- Holds one wheel's bearings and gear motor at the foot of a rover's arch. Four a year.
- Datum: wheel mid-plane on the axle line, outboard positive.
- Arch: two 3 mm plates, inner faces 56 apart, covering -64 to +6 and 56 high. Each has 3.4 holes at heights ±15, z = -55 to -3 in steps of 13; the hull-side one has 4 mm dowels at height -22, z = -42 and -3.
- Gearhead: 52 mm body from inboard, face at -10; 55 mm square flange against -64, four M4 on a 47 square.
- Coupling ring: 46 mm, -9 to -2, floats 0.5.
- Bearings: 47 outside, from +1.5 to +24.5, then a 1.75 circlip. Shaft seal 47 x 7, ending at +34.
- The wheel hub's 66 mm bore turns round it from +9.
- Felt dust ring: 54 inside, 68 outside, glued round the nose from +16 to +21; the hub's bore squeezes it.
- Loads: 40 N m drive torque, 72 N m tilting, 290 N down.
- Abrasive dust.

Everything here shares one axis, so a single block is bored for gearhead, coupling and bearings. 6061 mills quickly and is light. The square part fills the space between the plates. A 54 mm round nose carries the bearings out inside the hub, with a 6 mm gap round it that the felt ring closes against dust.

Bearing seat and nose are cut from one side in one set-up, so they run true. The bearings rest on a shoulder of 43 bore and are kept by a circlip groove, which leaves a 2.25 mm wall. The gearhead has a 52.2 bore, with 1.9 mm of wall at its thinnest. Screws at ±15 height meet 6.6 mm of metal on their centre lines, enough for M3 thread.

The 40 N m becomes 714 N at each plate, shared by ten M3 screws. Dowel holes on both sides let it fit any corner. The gearhead's four M4 threads are in the inboard face, so it comes out with the wheel left on.

CAD program (build123d, mm):

```python
"""Drive mount. Joins the two arch plates at the foot, takes gearhead and coupling from one end and the wheel bearings from the other."""

import math
from build123d import *

PLATE = 3  # thickness of the arch plates
PITCH = {2: 0.4, 3: 0.5, 4: 0.7, 5: 0.8, 6: 1, 12: 1.75, 20: 2.5}
MOUNT_W, MOUNT_BACK, MOUNT_FRONT = 56, -64, 6
NOSE_D, NOSE_END = 54, 34
FOOT_ROWS, FOOT_COLUMNS = (-15, 15), [-55 + 13 * i for i in range(5)]
FOOT_TAP, FOOT_DRILL, FOOT_THROUGH, MOUNT_LEAD = 6, 7, 9, 0.5  # beside the gearhead the holes open into its bore
DOWEL_D, DOWEL_L, DOWEL_Y = 4, 8, -22
GEAR_FACE = -10
GEAR_ROOM = 52.2
GEAR_ROOM_END = -9
GEAR_SCREW_X = 23.5
GEAR_TAP = (10, 13)
BEARING_OD = 47
BEARING_W = 9
BEARING_SHOULDER_D = 43
BEARING_Z = (1.5, 15.5)
CLIP_Z, CLIP_GROOVE_D, CLIP_GROOVE_W = BEARING_Z[1] + BEARING_W, 49.5, 1.85  # DIN 472
AXLE_BACK = -1.5
FLOAT = 0.5  # across and along the axis
COUPLING_ROOM, COUPLING_ROOM_END = 48, AXLE_BACK + FLOAT
SIDES = (-1, 1)
LOW = (Align.CENTER, Align.CENTER, Align.MIN)
FLIP = Rot(180, 0, 0)


def tan(degrees):
    return math.tan(math.radians(degrees))


def at(origin, z=(0, 0, 1), x=None):
    return Location(Plane(origin, x_dir=x, z_dir=z))


def both(points):
    """Points on the right, and their mirror images on the left."""
    return [(side * x, y) for side in SIDES for x, y in points]


def drills(places, d, depth):
    """Plain holes that go down from each place."""
    return [Solid.make_cylinder(d / 2, depth, Plane(place * FLIP)) for place in places]


def blind_holes(places, thread, tapped, drilled):
    """Tapped holes that go down from each place and end in the drill's point."""
    core = (thread - PITCH[thread]) / 2
    outline = [(0, 0), (thread / 2, 0), (thread / 2, -tapped), (core, -tapped), (core, -drilled), (0, -drilled - core / tan(59))]
    hole = Solid.revolve(Face(Wire.make_polygon([(r, 0, z) for r, z in outline])), 360, Axis.Z)
    return [hole.moved(place) for place in places]


GEAR_HOLE_PLACES = [Pos(x, y, MOUNT_BACK) * FLIP for x, y in both([(GEAR_SCREW_X, side * GEAR_SCREW_X) for side in SIDES])]
FOOT_HOLE_PLACES = [at((side * MOUNT_W / 2, y, z), (side, 0, 0)) for side in SIDES for y in FOOT_ROWS for z in FOOT_COLUMNS]
FOOT_HOLE_DEPTHS = {drilled: [place for place in FOOT_HOLE_PLACES if (place.position.Z < GEAR_FACE) == through] for drilled, through in ((FOOT_THROUGH, True), (FOOT_DRILL, False))}
DOWEL_COLUMNS, DOWEL_DEPTH = FOOT_COLUMNS[1::3], DOWEL_L - PLATE + 1
DOWEL_HOLE_PLACES = {side: [at((side * MOUNT_W / 2, DOWEL_Y, z), (side, 0, 0)) for z in DOWEL_COLUMNS] for side in SIDES}

with BuildPart() as mount:
    with Locations((0, 0, MOUNT_BACK)):
        Box(MOUNT_W, MOUNT_W, MOUNT_FRONT - MOUNT_BACK, align=LOW)
    with Locations((0, 0, MOUNT_FRONT)):
        Cylinder(NOSE_D / 2, NOSE_END - MOUNT_FRONT, align=LOW)
    for d, start, end in [
        (GEAR_ROOM, MOUNT_BACK, GEAR_ROOM_END),
        (COUPLING_ROOM, GEAR_ROOM_END, COUPLING_ROOM_END),
        (BEARING_SHOULDER_D, COUPLING_ROOM_END, BEARING_Z[0]),
        (BEARING_OD, BEARING_Z[0], NOSE_END),
        (CLIP_GROOVE_D, CLIP_Z, CLIP_Z + CLIP_GROOVE_W),
    ]:
        with Locations((0, 0, start)):
            Cylinder(d / 2, end - start, align=LOW, mode=Mode.SUBTRACT)
    rims = mount.edges().filter_by(GeomType.CIRCLE).group_by(Axis.Z)
    chamfer(rims[0] + rims[-1].sort_by(SortBy.RADIUS)[:1], MOUNT_LEAD)
    for drilled, places in FOOT_HOLE_DEPTHS.items():
        add(blind_holes(places, 3, drilled - FOOT_DRILL + FOOT_TAP, drilled), mode=Mode.SUBTRACT)
    add(blind_holes(GEAR_HOLE_PLACES, 4, *GEAR_TAP) + drills(DOWEL_HOLE_PLACES[-1] + DOWEL_HOLE_PLACES[1], DOWEL_D, DOWEL_DEPTH), mode=Mode.SUBTRACT)

result = mount.part
```
